This piece joins a robot's last joint to a force sensor, and houses the tool's electronics. Sizes are in mm, depths from the joint's face, angles from the socket.

- Joint: 68.9 spigot, 4.5 long; ten M3 screws, 8 deep, on a 77 circle at ±30° to ±150°; radial M3 locating screw at 0°, 3 deep, tip 33 from the axis.
- Sensor: 66 across, against a face at 30; on a 57 circle six M4 screws from 30°, two 4 × 8 dowels at 60° and 240°, and a 12 × 6 plug opening at 180°.
- Tool flange: 82.4 bore from 30.5 down, sealed by an 80 × 1.5 O-ring at 33.
- Board: 1.6 thick on spacers 3 high, three M3 × 8 screws on a 39 circle from 60°.
- Socket: M8 × 1 at 13, from inside.
- Outside 90; 100 N·m in a hard stop; IP54; 4,000 a year.

Joint above, sensor below and electronics between them suggest a cup with a floor. It is turned from 6061-T6, milled and anodised, with outer edges broken by 0.3 mm.

The cup's 69 mm bore takes the joint's spigot and leaves a 10.5 mm wall. The M3 threads in it keep 2.5 mm of metal toward the bore.

The floor is 4 mm thick. The board's screws reach 8 − 3 − 1.6 = 3.4 mm into it, and so stop short of the sensor. It also holds half of each dowel: 100 N·m across 57 mm is 1.75 kN, or 110 MPa on 4 × 4 mm, which the alloy bears even without friction.

Below the floor a 5.5 mm skirt leads the sensor in with 0.2 mm of play, and the dowels locate it. The skirt's groove has an 80 mm floor. That leaves 1.2 mm to the flange's bore, so the cord is squeezed by 20%.

A flat 44 mm from the axis seats the socket's lock nut.

The part in CadQuery (millimetres):

```python
"""Tool body."""

import math
import cadquery as cq

PITCH = {2: 0.4, 3: 0.5, 4: 0.7, 5: 0.8, 6: 1.0}
CLEAR = {2: 2.4, 3: 3.4, 4: 4.5, 5: 5.5, 6: 6.6}
RUN_OUT = 3  # pitches of core hole under a blind thread
LEAD_IN = 0.5
EDGE_BREAK = 0.3
DOWEL = 4
KEY_CIRCLE = 38.5
KEY_ANGLES = [s * a for s in (1, -1) for a in range(30, 151, 30)]
KEY_THREAD = 8
ALIGN_BACK = 3
ALIGN_SEAT = 43
ALIGN_SPOT = 7
ALIGN_TIP = 33
RADIUS = 45
BORE_R = 34.5  # inside of the coupling
SOCKET_Z = -13
SOCKET_THREAD = (8, 1)
SOCKET_SEAT = 44
SOCKET_SPOT = 12
LEAD_SLOT = (12, 6)
TOOL_FLOOR = -26
SENSOR_TOP = -30
SENSOR_R = 33
SENSOR_LEAD = -28.5
TOOL_SEAL_R = 40
CORD_GROOVE = 2
SENSOR_OUTER = (28.5, range(30, 390, 60))
OUTER_DOWELS = (SENSOR_OUTER[0], (60, 240))
SENSOR_PLAY = 0.2  # on the diameter: the skirt leads the sensor onto its dowels, which locate it
TOOL_BOARD_SCREWS = (19.5, (60, 180, 300))


def polar(radius, angle):
    return (radius * math.cos(math.radians(angle)), radius * math.sin(math.radians(angle)))


def around(radius, angles):
    return [polar(radius, angle) for angle in angles]


TOOL_SEAL_Z = SENSOR_TOP - 3


def tool_body_corners():
    spigot, low, pilot = TOOL_SEAL_R + 0.9, SENSOR_TOP - 5.5, SENSOR_R + SENSOR_PLAY / 2
    under, over = TOOL_SEAL_Z - CORD_GROOVE / 2, TOOL_SEAL_Z + CORD_GROOVE / 2
    return [
        (0, SENSOR_TOP),
        (pilot, SENSOR_TOP),
        (pilot, low + LEAD_IN),
        (pilot + LEAD_IN, low),
        (spigot - LEAD_IN, low),
        (spigot, low + LEAD_IN),
        (spigot, under),
        (TOOL_SEAL_R, under),
        (TOOL_SEAL_R, over),
        (spigot, over),
        (spigot, SENSOR_TOP),
        (RADIUS - EDGE_BREAK, SENSOR_TOP),
        (RADIUS, SENSOR_TOP + EDGE_BREAK),
        (RADIUS, -EDGE_BREAK),
        (RADIUS - EDGE_BREAK, 0),
        (BORE_R + LEAD_IN, 0),
        (BORE_R, -LEAD_IN),
        (BORE_R, TOOL_FLOOR),
        (0, TOOL_FLOOR),
    ]


top = cq.Workplane("XY")

body = cq.Workplane("XZ").polyline(tool_body_corners()).close().revolve(360, (0, 0, 0), (0, 1, 0))

# Ten threads and the alignment screw's hole, under the coupling face at z = 0
body = (
    body.copyWorkplane(top)
    .pushPoints(around(KEY_CIRCLE, KEY_ANGLES))
    .cboreHole(2.5, 3, KEY_THREAD + 1, depth=KEY_THREAD + 1 + RUN_OUT * PITCH[3])
)
align_screw = (
    cq.Workplane("YZ", origin=(ALIGN_TIP, 0, -ALIGN_BACK))
    .circle(1.5)
    .extrude(ALIGN_SEAT - ALIGN_TIP)
    .union(cq.Workplane("YZ", origin=(ALIGN_SEAT, 0, -ALIGN_BACK)).circle(ALIGN_SPOT / 2).extrude(5))
)
body = body.cut(align_screw)

body = body.copyWorkplane(top).pushPoints(around(*SENSOR_OUTER)).hole(CLEAR[4])
lead_slot = (
    cq.Workplane("XY", origin=(SENSOR_LEAD, 0, SENSOR_TOP))
    .slot2D(*LEAD_SLOT, angle=90)
    .extrude(TOOL_FLOOR - SENSOR_TOP)
)
body = body.cut(lead_slot)
body = body.copyWorkplane(top).pushPoints(around(*TOOL_BOARD_SCREWS)).hole(3)
body = body.copyWorkplane(top).pushPoints(around(*OUTER_DOWELS)).hole(DOWEL)

socket = (
    cq.Workplane("YZ", origin=(SOCKET_SEAT, 0, SOCKET_Z))
    .circle(SOCKET_SPOT / 2)
    .extrude(3)
    .union(cq.Workplane("YZ", origin=(SOCKET_SEAT, 0, SOCKET_Z)).circle(SOCKET_THREAD[0] / 2).extrude(-12))
)
body = body.cut(socket)

result = body
```
